Rain and trail dust must stay out of a greased knee gearbox, and grease must stay in, where a fixed thigh plate faces a turning shank plate across a 4.5 mm gap. A round nose 41.98 mm across stands 1.5 mm out of the thigh plate on the knee axis and can hold the seal; round it, screw heads begin at 50.3 mm diameter on the thigh plate and a magnet ring at 51 mm on the shank plate. The joint swings through 135° at up to 720°/s from -10 to 40 °C and must stay easy to move by leg alone, and 4,000 seals are needed a year.

A radial shaft seal has no room in a 4.5 mm gap, so this ring seals on the face of the shank plate. It is moulded in NBR, which resists grease and stays flexible at -10 °C.

The bore is 41.1 mm, so the ring is stretched 2 % over the nose and grips it. Its flat back, 45 mm across, rests on the thigh plate and gives a face for bonding.

From there a thin lip flares out to 47.6 mm. It stands 5.1 mm high when free, 0.6 mm more than the gap. Because the lip leans outward, it bends when the plates close and is not crushed, which keeps friction low for a knee that must swing freely. It also follows small changes in the gap.

The lip's free edge is moulded 1.7 mm inside the magnet ring, because it moves outward as the seal is fitted. The stretch over the nose carries it out by about 0.4 mm. The lip's outer side runs 1.3 mm outward over 3.1 mm of height; pressed down to 2.5 mm, it reaches √(1.3² + 3.1² − 2.5²) = 2.25 mm outward, 0.95 mm more. That leaves about 0.35 mm free. With lip and back 0.5 mm larger all round, at 48.6 mm and 46 mm across, the edge would rub on the turning magnet ring, by about 0.15 mm. At full speed the lip slides at 12.6 rad/s × 0.0252 m = 0.3 m/s, which is slow for greased rubber.

The model, in FreeCAD:

```python
"""Lip seal, in its free shape. z runs along the knee axis toward the thigh plate, away from the leg; the shank plate's (spar's) face lies at z = 9.5, the thigh plate's at z = 14."""

import FreeCAD as App
import Part
from FreeCAD import Vector

SPAR_T, SHANK_SPAR_Z, THIGH_SPAR_Z = 4, 5.5, 14
SHANK_SPAR_TOP = SHANK_SPAR_Z + SPAR_T
NOSE_D = 42
NOSE_Z = 12.5
SEAL_BORE = 41.1
SEAL_D = 45
SEAL_LIP_D = 47.6  # stretched and bent, it stays inside the 51 mm magnet ring
SEAL_SQUEEZE = 0.6


def spun(profile):
    """A solid of revolution about z from (diameter, z) corners."""
    points = [Vector(d / 2, 0, z) for d, z in profile]
    face = Part.Face(Part.makePolygon(points + points[:1]))
    return face.revolve(Vector(0, 0, 0), Vector(0, 0, 1), 360)


SEAL_SECTION = [
    (SEAL_BORE, THIGH_SPAR_Z),
    (SEAL_D, THIGH_SPAR_Z),
    (SEAL_D, NOSE_Z - 0.5),
    (SEAL_LIP_D, SHANK_SPAR_TOP - SEAL_SQUEEZE),
    (SEAL_LIP_D - 1.8, SHANK_SPAR_TOP - SEAL_SQUEEZE),
    (NOSE_D + 0.6, NOSE_Z - 0.7),
    (SEAL_BORE, NOSE_Z - 0.1),
]

result = spun(SEAL_SECTION)
Part.show(result)
```
